Front half of the red robot's torso. Datum: the waist axis at the torso's underside, on the seam with the rear half; y up, z forward.

- Waist shaft, 12 mm with flats 10.4 apart fore and aft, up to y = 20.7. A 2.3 screw from behind locks it at x = 6.1, y = 7.7.
- Arm stems, 10 mm: y = 43.7, entering 12.5 deep from x = ±41, each with a 14 x 1.5 flange 2.2 in and an O-ring 5.3 in. A saddle holds each inner end against 220 N.
- Chest button, 25 wide, y = 5.2 to 24.5, back at z = 33.4, pushed in 2.5. Its 4.8 boss is at y = 14.7.
- Latch, 13 wide, y = 29.6 to 33.6, slides along z; its 6.6 wide leg hangs down to the button.
- Neck peg, 7 x 4.2, enters from y = 53.7.
- Rear screws: (±27, 13.2) and (±22, 50.2).
- Trim, cemented on the front: a chest frame 1.7 thick round the button, two pipes, each with a 2.4 peg at (±10, 46.2), and two belt trims without pegs, bent to the belly's 31 radius and centred on y = 12.8.

A child pushes the button with 50 N. 60,000 a year.

Everything inside must be laid in from behind, so the shell is an open ABS tray, 1.6 mm thick, with its ribs and bosses standing toward the seam. They draw in one direction from a two-half mould.

The shaft is gripped twice, by the floor and by a shelf 18 mm higher, with 0.08 mm of play, so the torso hardly rocks on it. The shelves are split by 7.6 mm in the middle for the latch's leg.

Each stem runs in the side wall and in an inner rib, about 10 mm apart, tied together by two webs. Bosses above and below the stem take the saddle's screws.

The button sits in a pocket whose floor, 1.4 mm thick, stops it after 2.5 mm. Its rim is about 80 mm round, so 50 N shears the floor at 50 / (80 x 1.4) = 0.45 MPa. Bosses that stand free on one face have 0.8 mm radii at their roots; those that run into a rib, such as the saddle's, have none. The outside is faceted above a rounded belly.

The part in build123d (millimetres):

```python
"""Red torso front. y is measured from the floor under the robot, so the brief's datum lies at y = 92.8; x and z are the brief's."""

from functools import cache
from math import copysign, cos, pi, radians, sin, tan
from build123d import *

wall = 1.6
draft = 1  # degrees, on outer faces
rib_draft = 0.6  # degrees, on ribs, bosses and bores
rib = 1.3
corner_r, root_r = 0.8, 0.4  # in inside corners: at the roots of free-standing bosses, and between ribs
play = 0.15  # a side, in moulded journals
cement_gap = 0.05
pilot_d = 1.8
clear_d = 2.6
boss_d = 4.8
well_d = 5.2
well_boss_d = 7.6
well_floor = 1.6
peg_d = 2.4
shaft_d, shaft_flats = 12, 10.4  # the waist shaft, and across its flats
shaft_z1 = 113.5
collar_top = torso_z = 92.8
grip_z, grip_x, grip_play = 111, 8.2, 0.08  # the torso holds the waist shaft in its floor and at this height
lock_at, lock_face = (6.1, 100.5), (3.4, 5.4)  # the screw that passes through the shaft's groove; its bosses before and behind the seam
neck_tip_z = 118
latch_z, latch_t, latch_half, latch_play, trigger_stroke = 122.4, 4, 6.5, 0.25, 2.5
latch_tail, latch_seat = 8, 20  # the latch spring lies between these, behind the waist axis
plate_boss_z, plate_lap = 107.5, 1.1  # the chest plate's boss; how deep the plate stands in its pocket at rest
gate_groove = (3.4, 0.8)  # in the pocket's lower wall, for the vestige of the chest plate's gate: wide, and deep from the plate's edge
foot_y = 24
neck_w = 7
neck_t = 4.2
ring_room = 1.15
stem_r = 5
stem_length = 12.5
stem_wall = 2
keeper_x, keeper_screw_y = 11.3, 9.2  # from the torso's side, and from the stem's axis
red_side, red_shoulder_z = 41, 136.5
red_plate = [(9.5, 98, 2.5), (12.5, 114, 3), (10.5, 117.3, 2)]
red_chest = 34.5
red_neck_z = 146.5
red_screws = [((27, 106), 14), ((22, 143), 3)]
belly_x = 12.5
belly_r = 31
pipe_x = 10


def both(half):
    """The whole outline of a half that lies right of x = 0."""
    return [*half, *[(-x, y, *r) for x, y, *r in reversed(half) if x]]


def flipped(outline):
    return [(-x, y, *r) for x, y, *r in reversed(outline)]


def oblong(x0, x1, y0, y1, r=0):
    return [(x0, y0, r), (x1, y0, r), (x1, y1, r), (x0, y1, r)]


def corners(outline):
    """Each corner, counter-clockwise, with the directions into and out of it and its radius."""
    if sum(a[0] * b[1] - b[0] * a[1] for a, b in zip(outline, [*outline[1:], outline[0]])) < 0:
        outline = outline[::-1]
    at = [Vector(*p[:2]) for p in outline]
    return [(p, (p - at[i - 1]).normalized(), (at[(i + 1) % len(at)] - p).normalized(), sum(outline[i][2:])) for i, p in enumerate(at)]


def inset(outline, by):
    moved = []
    for p, a, b, r in corners(outline):
        q = p + Vector(-a.Y - b.Y, a.X + b.X) * (by / (1 + a.dot(b)))
        moved.append((q.X, q.Y, r and max(r - by * copysign(1, a.cross(b).Z), 0.15)))
    return moved


def contour(outline, z=0):
    ends = []
    for p, a, b, r in corners(outline):
        p, half = p + Vector(0, 0, z), radians(a.get_angle(b)) / 2
        reach = r * tan(half)
        ends.append((p - a * reach, p + (b - a).normalized() * (r / cos(half) - r), p + b * reach) if r else (p,))
    edges = []
    for here, there in zip(ends, [*ends[1:], ends[0]]):
        edges += [Edge.make_three_point_arc(*here)] if len(here) > 1 else []
        edges.append(Edge.make_line(here[-1], there[0]))
    return Wire(edges)


def pad(outline, z0, z1, bevel=0, lean=draft, rise=None):
    """An extrusion from z0 to z1 that leans in by its draft; its far edge is bevelled in by bevel over the height rise."""
    slope, rise = tan(radians(lean)), rise or bevel
    levels = [(0, z0), (slope * (abs(z1 - z0) - rise), z1 - copysign(rise, z1 - z0))]
    levels += [(levels[1][0] + bevel, z1)] if bevel else []
    return Solid.make_loft([contour(inset(outline, by), z) for by, z in levels], ruled=True)


def prism(outline, z0, z1, plane=Plane.XY):
    return Solid.extrude(plane * Face(contour(outline, z0)), plane.z_dir * (z1 - z0))


def fin(outline, z0, z1):
    """A rib that has this outline at its tip z0 and thickens toward its root z1."""
    return pad(outline, z0, z1, lean=-rib_draft)


def turned(profile, axis=Axis.Z, angle=360):
    """A revolve of the outline (radius, length along the axis)."""
    across = Vector(0, 1, 0) if axis == Axis.X else Vector(1, 0, 0)
    plane = Plane(axis.position, x_dir=across, z_dir=across.cross(axis.direction))
    return Solid.revolve(plane * Face(contour(profile)), angle, axis)


def post(d, z0, z1, at=(0, 0), lean=rib_draft):
    """A round boss or core pin of diameter d at z0, slimmer toward z1."""
    r1 = d / 2 - abs(z1 - z0) * tan(radians(lean))
    return turned([(0, z0), (d / 2, z0), (r1, z1), (0, z1)]).moved(Pos(*at))


def facets(points, inside=0, lean=draft):
    """A faceted body that stands on z = 0, drafted along z; with inside, the room behind a wall of that thickness."""
    with BuildPart() as hull:
        ConvexPolyhedron(points)
    body = hull.solid()
    for face in body.faces():
        normal, foot = face.normal_at(), min((Vector(v) for v in face.vertices()), key=lambda v: v.Z)
        steep = abs(normal.Z) < sin(radians(lean))
        if steep:
            normal = (Vector(normal.X, normal.Y, 0).normalized() + Vector(0, 0, tan(radians(lean)))).normalized()
        if normal.Z > 0 and (steep or inside):
            body = body.split(Plane(foot - normal * inside, z_dir=normal), Keep.BOTTOM)
    return body


def armour(rows, inside=0, slope=1):
    """A faceted block through rows (y, x0, x1, depth, bevel); slope is the depth that the bevels take for each mm of width."""
    return facets([p for y, x0, x1, depth, b in rows for x, way in ((x0, 1), (x1, -1))
                   for p in ((x, y, 0), (x, y, depth - b * slope), (x + way * b, y, depth))], inside)


def pair(solid):
    return [solid, solid.mirror(Plane.YZ)]


def fused(solids):
    return solids[0].fuse(*solids[1:]).solid()


def upper(solid):
    return solid.split(Plane.XY, Keep.TOP)


def cut(solids):
    add(solids, mode=Mode.SUBTRACT)


def inside_corners(solid):
    """The edges where two faces meet in a sharp inside corner."""
    sides = {}
    for face in solid.faces():
        for edge in face.edges():
            sides.setdefault(edge, []).append((face.normal_at(edge @ 0.5), edge % 0.5))
    return ShapeList(edge for edge, ((a, along), *others) in sides.items() for b, _ in others if a.cross(b).dot(along) < -0.2)


def sunk(skin, outline, depth, z0, z1):
    """The cutter for a recess that follows a skin, which lies between z0 and z1 there."""
    return fin(outline, z0, z1) - skin.moved(Pos(0, 0, -depth))


def pilot_bosses(places, face, root, depth, clip=None):
    """Bosses from their root to the face where the screw enters, with a lead-in to the pilot hole."""
    way = copysign(1, root - face)
    bosses = [post(boss_d, face, root, at, -rib_draft) for at in places]
    add([boss & clip for boss in bosses] if clip else bosses)
    hole = turned([(0, face), (1.2, face), (pilot_d / 2, face + way * 0.4), (pilot_d / 2 - depth * 0.01, face + way * depth),
        (0, face + way * depth)])
    cut([hole.moved(Pos(*at)) for at in places])


def screw_wells(places, face, root, clip=None, nest=0.8):
    """Tubes that sink a screw's head down to a floor at face; the other shell's boss nests in their tip."""
    way = copysign(1, root - face)
    tubes = [post(well_boss_d, face - way * nest, root, at, -rib_draft) for at in places]
    add([part for tube in tubes for part in (tube & clip, tube.split(Plane.XY, Keep.BOTTOM)) if part] if clip else tubes)
    seat, top = face + way * well_floor, root + way * 3
    mouth = [(0, face - way), (boss_d / 2 + 0.2, face - way), (boss_d / 2 + 0.1, face)] if nest else [(0, face)]
    hole = [*mouth, (clear_d / 2, face), (clear_d / 2, seat), (well_d / 2, seat), (well_d / 2 + abs(top - seat) * tan(radians(rib_draft)), top), (0, top)]
    cut([turned(hole).moved(Pos(*at)) for at in places])


def to_side(side):
    """Turns the shell that is being built into the half behind z = 0."""
    if side < 0:
        mirror(about=Plane.XY, mode=Mode.REPLACE)


def flatted(d, flats, z0, z1, more, lean=0):
    """A section of the waist shaft with its flats toward x, larger by more at z0."""
    return post(d + 2 * more, z0, z1, lean=lean) & pad(oblong(-flats / 2 - more, flats / 2 + more, -9, 9), z0, z1, lean=lean)


quarter_turn = Rot(0, 0, 90)  # the waist shaft stands with its flats fore and aft


def trunk(side, clip, side_x, shoulder_z, neck_z, screws):
    """Adds what both fighters' torso shells have inside: latch guides, shoulder bearings, the grip on the waist shaft and screw bosses."""
    under, over = latch_z - latch_play, latch_z + latch_t + latch_play
    guide = latch_half + latch_play
    leg = 3.8  # the latch's leg hangs through the front shell's shelves
    across = lambda half: [(-half, -leg), (leg, half)] if side > 0 else [(-half, half)]
    ribs = [*[oblong(x0, x1, under - 1.45, under) for x0, x1 in across(guide + rib)], oblong(-guide - rib, guide + rib, over, over + rib)]
    ribs += [oblong(x0, x1, grip_z, grip_z + rib) for x0, x1 in across(grip_x + 0.6)]
    # each shoulder stem runs in a box: the side wall, the friction ring's seat and, in the front shell, an inner bearing, tied by two webs
    inner = side_x - stem_length + 0.5
    start = inner if side > 0 else side_x - 7
    box = [oblong(side_x - 7.3, side_x - 4.3, -8.9, 8.9), oblong(start, side_x - 1, 7.6, 8.9), oblong(start, side_x - 1, -8.9, -7.6)]
    box += [oblong(inner, inner + 1.4, -8.9, 8.9)] if side > 0 else []
    sided = [*[[(x, y + shoulder_z) for x, y, _ in r] for r in box], oblong(guide, guide + rib, under - 0.5, over + 0.5),
        oblong(grip_x, grip_x + rib, torso_z + 1, grip_z + 0.8)]
    ribs += [*sided, *map(flipped, sided)]
    with BuildPart(mode=Mode.PRIVATE) as frames:
        add([fin(r, 0, 40) for r in ribs])
    add([frame.fillet(root_r, inside_corners(frame)) & clip for frame in frames.solids()])
    if side > 0:
        pilot_bosses([lock_at], lock_face[0], 40, 18, clip)
        pilot_bosses([(way * (side_x - keeper_x), shoulder_z + y) for way in (-1, 1) for y in (-keeper_screw_y, keeper_screw_y)], 0, 40, 12, clip)
    else:
        screw_wells([lock_at], lock_face[1], 40, clip, nest=0)
        # the latch spring is led in by a funnel and two cheeks, and seats on a rib
        mouth, line = latch_tail + trigger_stroke + 0.5, latch_z + latch_t / 2
        cheek = prism([(3.1, mouth), (3.6, mouth), (3.9, 40), (1.85, 40), (2.15, mouth + 2)], -over - 0.5, 0.5 - under, Plane.XZ)
        add([part & clip for part in (*pair(cheek), fin(oblong(-0.6, 0.6, under - 0.5, over + 0.5), latch_seat, 40))])
        cut(turned([(0, 0), (3, 0), (3, 2.4), (2.1, 5), (0, 5)]).moved(Pos(0, line, 0)))
    waist = flatted(shaft_d, shaft_flats, torso_z - 1, shaft_z1, grip_play).moved(Rot(-90, 0, 0) * quarter_turn)
    throat = prism(oblong(-neck_w / 2 - 0.2, neck_w / 2 + 0.2, neck_tip_z, neck_z + 1), 0, neck_t / 2 + 0.2)
    r, ring_r = stem_r + play, stem_r + ring_room
    seat = [(0, -stem_length - 1), (r, -stem_length - 1), (r, -9), (r + 0.2, -9), (r + 0.2, -6.3), (ring_r, -6.3), (ring_r, -3.9), (stem_r + 2.3, -3.9),
        (stem_r + 2.3, -stem_wall), (r, -stem_wall), (r, 1), (0, 1)]
    cut([waist, throat, *pair(turned(seat, Axis.X).moved(Pos(side_x, shoulder_z, 0)))])
    for (x, y), face in screws:
        if side > 0:
            pilot_bosses([(x, y), (-x, y)], face, 40, 9, clip)
        else:
            screw_wells([(x, y), (-x, y)], -face, 40, clip)


def boss_roots(shell):
    """The rings where bosses and screw wells stand on one face of a torso shell."""
    return [edge for edge in inside_corners(shell.solid()) if edge.is_closed and edge.length > pi * boss_d and edge.center().Z > 10]


def plate_pocket(half, chest, clip):
    """Adds the chest plate's pocket, whose floor takes the blow, the groove for its gate and the guide for its boss."""
    floor, room = chest - plate_lap - trigger_stroke, inset(both(half), -0.25)
    edge, (wide, deep) = half[0][1], gate_groove
    add([fin(inset([p[:2] for p in room], -rib), floor - 1.4, chest) & clip, post(8, foot_y, floor - 1, (0, plate_boss_z), -rib_draft)])
    cut([fin(room, floor, chest + 1), fin(oblong(-wide / 2, wide / 2, edge - deep, edge + 1, 0.3), floor, chest + 1), post(boss_d + 0.4, foot_y, floor, (0, plate_boss_z), -rib_draft)])


def peg_holes(pegs):
    cut([post(peg_d + 2 * cement_gap, z + 3, z - 4.5, (x, y), 0) for x, y, z in pegs])


def belly(inside):
    """The rounded lower torso; its bottom and top are drafted."""
    levels = [(torso_z + inside, 7.5 + 0.5 * inside), (96.5 + 0.5 * inside, 2.6 + inside), (100.5, inside), (114, inside),
        (120.5 - inside, 4.5 + inside)]
    plan = oblong(-belly_x - belly_r, belly_x + belly_r, -belly_r, belly_r + 1, belly_r)
    body = upper(Solid.make_loft([contour(inset(plan, by), y) for y, by in levels], ruled=True).moved(Rot(-90, 0, 0)))
    for (y, _), way in ((levels[0], -1), (levels[-1], 1)):
        body = body.split(Plane((0, y - way * 0.01, 0), z_dir=(0, way, tan(radians(draft)))), Keep.BOTTOM)
    return body


frame_t = 1.7
lapel = [(128.7, 24.8, 31.2, 28.9, 1.4), (132, 25, 32, 29.2, 1.4), (145, 23.5, 32.6, 19.8, 1.4), (153.5, 28, 34.2, 11, 1.4)]


def frame_blocks(inside):
    face = red_chest + frame_t
    main = [(93.8, -15, 15, face - 0.8, 1), (95, -15.5, 15.5, face, 1), (122, -21, 21, face, 1), (128.5, -19.6, 19.6, face - 4.5, 1),
        (131.5, -18.5, 18.5, 28.4, 1)]
    wing = [(110.6, 12, 25, 33, 1), (114, 12, 31, 33, 1), (122.5, 12, 31, 33, 1), (128.5, 12, 31, 29.2, 1)]
    return [armour(main, inside), *pair(armour(wing, inside))]


@cache
def red_skin(side, inside=0):
    breast = [(108, -30, 30, 26, 3), (131, -30, 30, 26, 3), (red_neck_z, -30, 30, 13.5, 3)]
    flank = [(110.6, 20.6, 33, 27, 1.5), (131, 20.6, 33.6, 27, 1.5), (157, 20.6, 33.6, 6.5, 1.5), (160.7, 20.6, 31, 3, 1.5)]
    socket = [(112, 27, 38.5, 15, 2.5), (122, 27, red_side, 17, 2.5), (148, 27, red_side, 14, 2.5), (151.7, 27, 39, 10, 2.5)]
    slope = [(126 - inside / 2, 6.5, 28, 26.5, 0.5), (131, 6.5, 28, 26.5, 0.5), (red_neck_z - 0.2, 6.5, 28, 14.1, 0.5),
        (155.3, 20.6, 28, 6.8, 0.5)]  # rises beside the head's jaw
    blocks = [belly(inside), armour(breast, inside), *[s for rows in (flank, socket, slope) for s in pair(armour(rows, inside))]]
    if side > 0:
        blocks += [*frame_blocks(frame_t + inside), *pair(armour(lapel, inside))]
    return fused(blocks)


pipe_peg = (pipe_x, 139, 20)
side = 1

with BuildPart() as shell:
    add(red_skin(side))
    add(pair(turned([(0, 0), (2.6, 0), (2.3, 23, 0.9), (0, 23)]).moved(Pos(30.3, 94.6, 0))))
    if side > 0:  # the plate between the pipes
        add(armour([(131.5, -6, 6, 26.4, 0.5), (137.5, -3.6, 3.6, 21.6, 0.5)]))
        cut(pair(sunk(armour(lapel), [(27.6, 138.5), (29.8, 143.5), (29.3, 149), (26, 143.8)], 0.7, 13, 27)))
    cut(red_skin(side, wall))
    trunk(side, red_skin(side, wall / 2), red_side, red_shoulder_z, red_neck_z, red_screws)
    if side > 0:
        plate_pocket(red_plate, red_chest, red_skin(side, wall / 2))
        peg_holes([pipe_peg, (-pipe_x, *pipe_peg[1:])])
    fillet(boss_roots(shell), corner_r)
    to_side(side)

result = shell.part
```
